A lab clamp is locked on its stand rod by a stainless M6 × 25 hexagon bolt, and this part lets bare fingers turn it. The bolt's head is 10 mm across flats and 4 mm high. The hand may apply up to 0.8 N·m, and the part must never slip or come off the head. The bolt enters a 30 mm wide arm through a round boss of 14.6 mm, on which the part stops when there is no rod. From that boss the bolt's tip must be able to reach at least 20.5 mm. Wet hands, ethanol and dilute bleach are normal, the product is a cheap one, and the yearly need is 50,000.

Pressing or gluing a cap onto the head adds a step and can work loose, so I mould PP straight over it. The hexagon carries the torque, with at least 1.5 mm of plastic round its corners and 1.8 mm above it. A 2 mm hub closes under the head and leaves 23 mm of bolt standing out, more than the 20.5 mm needed. The hub's 8.5 mm bore lets the tool seal on the underside of the head, so no melt reaches the thread.

At 0.8 N·m the fingers push with about 67 N at the rim, which is 23.8 mm across. Fifteen ribs stand 1.4 mm proud to give them hold, and they run along the mould's pull. A groove 1.5 mm wide and 4 mm deep separates hub from grip, and the top is dished; both avoid a thick lump of plastic round the steel.

The part in CadQuery (millimetres):

```python
"""Knob."""

from math import cos, radians, sqrt, tan
import cadquery as cq

DRAFT = 1
KNOB_D, KNOB_ROOT_D, KNOB_H, KNOB_RIM_H = 23.8, 21, 10.5, 0.4
KNOB_RIBS, KNOB_RIB_W, KNOB_RIB_START = 15, 2.4, -6
DISH_D, DISH_WALL, DISH_SAG = 17.2, 1.8, 0.9
KNOB_HUB_D, KNOB_HUB_H, KNOB_GROOVE_W, KNOB_GROOVE_H = 14.6, 2, 1.5, 4
KNOB_BORE = 8.5  # here the tool seals on the bolt's head
BOLT_D = 6
BOLT_L = 25
HEX_AF = 10
HEAD_H = 4


def rise(run, angle):
    return run * tan(radians(angle))


def pin(d, height, angle=DRAFT):
    """A round with draft, up or down from z = 0."""
    length = abs(height)
    cone = cq.Workplane(obj=cq.Solid.makeCone(d / 2, d / 2 - rise(length, angle), length))
    return cone.rotate((0, 0, 0), (1, 0, 0), 180) if height < 0 else cone


def knob_front():
    """The ribbed grip and its dish."""
    rib = cq.Sketch().rect(KNOB_D - KNOB_ROOT_D, KNOB_RIB_W).vertices().fillet(0.5)
    ribs = (
        cq.Workplane("XY")
        .polarArray(KNOB_ROOT_D / 2, KNOB_RIB_START, 360, KNOB_RIBS)
        .placeSketch(rib)
        .extrude(KNOB_H - KNOB_HUB_H - KNOB_RIM_H, taper=DRAFT)
    )
    floor = KNOB_H - DISH_WALL
    bottom = floor - DISH_SAG
    edge = DISH_D / 2 - 0.3
    radius = (edge**2 + DISH_SAG**2) / (2 * DISH_SAG)
    dish = (
        cq.Workplane("XZ")
        .moveTo(0, bottom)
        .lineTo(0, KNOB_H)
        .lineTo(DISH_D / 2, KNOB_H)
        .lineTo(edge, floor)
        .threePointArc((edge / 2, bottom + radius - sqrt(radius**2 - (edge / 2) ** 2)), (0, bottom))
        .close()
        .revolve(360, (0, 0), (0, 1))
    )
    return (
        pin(KNOB_ROOT_D, KNOB_H - KNOB_HUB_H)
        .union(ribs)
        .translate((0, 0, KNOB_HUB_H))
        .cut(dish)
        .edges(">Z")
        .fillet(0.35)
    )


def knob_groove():
    """It cores the knob between hub and grip."""
    inner = KNOB_HUB_D / 2
    outer = inner + KNOB_GROOVE_W
    top = KNOB_HUB_H + KNOB_GROOVE_H
    slope = rise(KNOB_GROOVE_H, DRAFT)
    return (
        cq.Workplane("XZ")
        .polyline([(inner, KNOB_HUB_H), (outer, KNOB_HUB_H), (outer - slope, top), (inner + slope, top)])
        .close()
        .revolve(360, (0, 0), (0, 1))
    )


def make_bolt():
    hexagon = cq.Workplane("XY").polygon(6, HEX_AF / cos(radians(30))).extrude(HEAD_H)
    shank = cq.Workplane("XY").circle(BOLT_D / 2).extrude(-BOLT_L).edges("<Z").chamfer(0.6)
    return (
        cq.Workplane("XY")
        .circle(HEX_AF * 0.6)
        .extrude(HEAD_H)
        .edges("%CIRCLE")
        .chamfer(0.8)
        .intersect(hexagon)
        .union(shank)
    )


result = (
    knob_front()
    .cut(knob_groove())
    # the hub closes round the bolt's head
    .union(pin(KNOB_HUB_D, -KNOB_HUB_H).translate((0, 0, KNOB_HUB_H)))
    .cut(make_bolt().translate((0, 0, KNOB_HUB_H)))
    .cut(pin(KNOB_BORE, KNOB_HUB_H))
)
```
